- A blue line across the forefoot of a black carbon fibre foot, as the mark of its range. It should be visible from above and to the touch.
- It sits on the blade's flat upper face. Datum: the foot's axis on that face; the line's middle is 75.5 mm ahead along the blade, and it runs 15° askew.
- The blade is about 52 mm wide there, or 54 mm along the line. Its edges are rounded 0.6 mm, and nothing may hang over them, since a sock is pulled over the foot.
- No load, but the face strains about 0.4 % at each step, and the blade must not be cut or notched.
- Wet, with sweat and sand.
- 1,500 a year, with no money for a mould.

The line has to bend with the blade and leave its fibres whole, so it is a soft strip laid on the surface. Half-round TPU cord in blue is bought by the length and cut, which needs no mould.

The cord is 2.2 mm wide and 1.1 mm high. Its flat side gives the adhesive a full face, and its round top lets a sock slide over. At 52 mm long it stops about 1 mm short of the blade's edge at each end. The ends are rounded 0.6 mm by the hot knife that cuts them, so no sharp corner catches the sock.

The model, in build123d:

```python
"""Bead. Half-round cord; the hot knife that cuts it rounds its ends.

The origin is the line's middle on the blade's face, 75.5 mm ahead of the foot's axis; x runs along the cord, z off the face.
"""

from build123d import *

BEAD_D = 2.2
BEAD_L = 52
BEAD_END_R = 0.6

with BuildPart() as bead:
    with BuildSketch(Plane.YZ):
        Circle(BEAD_D / 2)
        split(bisect_by=Plane.ZX)
    extrude(amount=BEAD_L / 2, both=True)
    fillet(bead.edges().filter_by(GeomType.CIRCLE), BEAD_END_R)

result = bead.part
```
